A thin sleeve of 25.5 mm outside diameter is screwed onto a strut's end piece by an M22 x 0.5 thread, and this part locks it there. From the sleeve's end face, 3 mm of the same thread is free before the end piece's shoulder. When the strut's joint is at the limit of its swing, the corner of a fixed clamp bar comes down to 3.1 mm above that face, 12.4 mm from the strut's axis. The part is tightened to 3 N m by hand and must come off for service. Annual quantity: 1,800.

A jam ring on the free thread locks the sleeve without any feature in its thin wall. Mine is 2.8 mm high, which uses the free length less 0.2 mm and gives more than five turns of the 0.5 mm pitch.

The outside is Ø25, just within the sleeve, with six flats 24 mm across for an ordinary spanner. Each flat is 7 mm wide and leaves 1 mm of wall over the thread, enough for 3 N m.

A square upper edge would come within 0.3 mm of the clamp bar's corner. A bevel of 0.8 mm opens that gap to about 0.7 mm.

The ring is stainless 303, like the parts around it. The six flats are milled on the end of a tube; then the ring is turned, threaded and parted off, so each piece leaves the machine complete.

CAD program (CadQuery, mm):

```python
"""Lock ring."""

import cadquery as cq

STRUT_THREAD = 22
FLATS = 6
LOCK_RING_D, LOCK_RING_H, LOCK_RING_AF, LOCK_RING_BEVEL = 25, 2.8, 24, 0.8  # for a 24 mm spanner

spanner_flats = (
    cq.Workplane("XY")
    .polygon(FLATS, LOCK_RING_AF, circumscribed=True)
    .extrude(LOCK_RING_H)
    .rotate((0, 0, 0), (0, 0, 1), 180 / FLATS)
)

ring = (
    cq.Workplane("XY")
    .circle(LOCK_RING_D / 2)
    .extrude(LOCK_RING_H)
    .faces(">Z")
    .edges()
    .chamfer(LOCK_RING_BEVEL)
    .intersect(spanner_flats)
    .faces(">Z")
    .workplane(origin=(0, 0, LOCK_RING_H))
    .hole(STRUT_THREAD)
)

result = ring
```
